A gripper piston needs a soft stop at each end of its 3.2 mm stroke, and one piece should serve both places, so 1,600 go out a year. In front it must stay by itself on a 7.96 mm rod, inside a spring of 14.5 mm inner diameter. At the rear it must stay in a recess of the piston, 13.3 mm across and 0.9 mm deep, behind a lip of 12.7 mm; the recess floor has an 8 mm screw hole in its middle. The rear place is the harder one: air and springs press it with 460 N whenever the jaws close on nothing. It lives in greased air from -20 to 80 °C, and its thickness sets where the jaws stop, to within 0.15 mm.

A flat ring does both jobs and can be cut from nitrile sheet with a steel-rule die. Nitrile stands the grease and the temperatures.

The 7.5 mm bore stretches 6% over the rod, so the front ring grips without glue. The 13.5 mm outside is 0.2 mm over the recess and 0.8 mm over its lip, so the rear one has to be pushed past and then stays. Stretched over the rod, it still clears the spring by about 0.4 mm all round.

At 1.5 mm thick it stands 0.6 mm out of the recess, and rubber meets the bore's end before metal does. The area backed by the recess inside the lip is 76 mm², so 460 N presses it with 6 MPa. That calls for a hard sheet, 90 Shore A. How far it settles over time shifts the closed position and has to be tested.

The part in CadQuery (millimetres):

```python
"""Bumper."""

import cadquery as cq

BUMPER_D, BUMPER_BORE, BUMPER_T = 13.5, 7.5, 1.5
outer = BUMPER_D
bore = BUMPER_BORE
length = BUMPER_T

result = cq.Workplane("XY").circle(outer / 2).circle(bore / 2).extrude(length)
```
